- The gear drives the input of a hollow reducer at the foot of a robot arm.
- Seat: the input's flange, 118 mm across, with a spigot 90 mm in diameter and 8 mm high, and six M6 threads on a 106 mm circle. Datum: the flange face.
- Driver: a pinion of module 2.5 with 25 teeth, its axis 140 mm away, its teeth from 2 mm below to 23 mm above the datum.
- A fixed cable tube, 70 mm across, passes through the middle.
- Room: 228 mm in diameter, 26 mm above the datum.
- Peak torque 175 N m, both ways; about 1,020 rpm; in grease.
- Twelve a year.

Centre distance and pinion settle the teeth: 2 × 140 / 2.5 − 25 = 87. The tip circle is 222.5 mm, which leaves nearly 3 mm to the wall of the room.

At the peak the tooth force is 175 / 0.109 = 1.6 kN. A 22 mm face carries that easily, and stays inside the pinion's 25 mm so that the mesh keeps its full width if the axial setting strays a little.

The 90 mm bore centres on the spigot and clears the cable tube by 10 mm all round. Six M6 screws clamp the gear through 15 mm of metal, with heads sunk in 7 mm counterbores so that nothing stands above the rim.

16MnCr5 is turned, drilled, hobbed and case hardened, and the bore is ground afterwards to run true. The flanks stay unground to save cost. The teeth are thinned by 0.125 mm instead, as room for movement in the quench.

The part in CadQuery (millimetres):

```python
"""Waist gear. The flange face that it sits on, the datum, lies at z = 280; the gear stands above it."""

import math
import cadquery as cq


def polar(radius, angle):
    return radius * math.cos(math.radians(angle)), radius * math.sin(math.radians(angle))


CLEARANCE = 6.6  # ISO 273 medium
COUNTERBORE = 11
LEAD_IN = 0.5
QUENCH_BACKLASH = 0.05  # modules a gear, 0.1 a mesh: room for what the quench moves, as the flanks aren't ground after it

module, count, start, end = 2.5, 87, 280, 302
backlash = round(QUENCH_BACKLASH * module, 3)  # what one gear's teeth are thinned by
pitch = module * count / 2
tip = module * (count + 2) / 2
bore = 45  # radius
bolt_circle, bolt_count = 106, 6
grip = 15  # what lies under the screw's head


def flank(steps=(0, 0.1, 0.25, 0.62, 1)):
    """(radius, half the gap's angle) up a hobbed flank: the rack corner's trochoid, then the involute."""
    angle, root = math.radians(20), pitch - 1.25 * module
    gap, base = math.pi * module / 4 + backlash / 2, pitch * math.cos(angle)
    points = []
    for step in steps:
        r = root + step * (tip - root)
        run, roll = math.sqrt(r * r - root * root), math.acos(min(base / r, 1))
        trochoid = abs(math.atan(run / root) - run / pitch) + (gap - 1.25 * module * math.tan(angle)) / pitch
        involute = gap / pitch + math.tan(roll) - roll - math.tan(angle) + angle
        points.append((r, math.degrees(involute if run > 1.25 * module / math.tan(angle) and r > base else trochoid)))
    return points


def toothed():
    """The outline of a spur gear, with a gap on its x axis."""
    step, side = 360 / count, flank()
    outline = cq.Workplane("XY", origin=(0, 0, start))
    for k in range(count):
        rising = [polar(r, k * step + a) for r, a in side]
        falling = [polar(r, (k + 1) * step - a) for r, a in side[::-1]]
        outline = outline.lineTo(*rising[0]) if k else outline.moveTo(*rising[0])
        outline = outline.threePointArc(*rising[1:3]).threePointArc(*rising[3:])
        outline = outline.lineTo(*falling[0])
        outline = outline.threePointArc(*falling[1:3]).threePointArc(*falling[3:])
    return outline.close()


# The hobbed rim and the bore, with a lead-in chamfer at both ends of the bore
gear = (
    toothed()
    .moveTo(0, 0)
    .circle(bore)
    .extrude(end - start)
    .faces("<Z or >Z")
    .edges(cq.selectors.BoxSelector((-bore - 1, -bore - 1, start - 1), (bore + 1, bore + 1, end + 1), boundingbox=True))
    .chamfer(LEAD_IN)
)

# The clearance holes, with counterbores down to the heads' seats
result = (
    gear.faces(">Z")
    .workplane(origin=(0, 0, end))
    .polarArray(bolt_circle / 2, 0, 360, bolt_count)
    .cboreHole(CLEARANCE, COUNTERBORE, end - start - grip)
)
```
